Design a spacer that sets the play of a bevel gear pair in a robot's wrist. It lies between a reducer's output hub and the bevel pinion, both steel.

The hub's face is 60 mm across with a 20 mm bore and sits in a close recess in the pinion. Six M4 screws on a 40 mm circle clamp the pinion to it through the spacer. The nominal gap is 0.3 mm. The pinion has a 46° pitch cone and 20° teeth, and the play wanted is 0.02 mm. The fitter measures each pair and picks a thickness. The joint passes 22 N·m at peak, in grease. One per robot, 300 a year, plus the other thicknesses for stock.

Moving the pinion by 0.04 mm changes the play by 2 × 0.04 × sin 46° × tan 20° = 0.02 mm. Thickness therefore has to be even all round, and rolled sheet gives that without machining. I use stainless 304, 0.3 mm for the nominal piece, which stays clean in stock.

One full ring is better than six loose washers: it can't be mixed in thickness, and it supports the whole face. It is laser cut with a 20 mm bore and six 4.5 mm holes. The outside is 58 mm, 1 mm inside the hub's edge all round, so it can't ride up in a corner.

The joint works by friction. Even greasy and at 4 kN a screw, 6 × 4,000 × 0.02 × 0.1 = 48 N·m, twice the peak.

The model, in CadQuery:

```python
"""Bevel shim."""

import cadquery as cq

CLEAR = {3: 3.4, 4: 4.5, 5: 5.5, 6: 6.6, 8: 9, 10: 11, 16: 18}
hub, bore = 60, 20
hub_circle, hub_count, hub_screw = 40, 6, 4
SHIM = 0.3  # nominal: picked at assembly, to set the bevel gears' backlash

result = (
    cq.Workplane("XY")
    .circle((hub - 2) / 2)
    .circle(bore / 2)
    .polarArray(hub_circle / 2, 0, 360, hub_count)
    .circle(CLEAR[hub_screw] / 2)
    .extrude(SHIM)
)
```
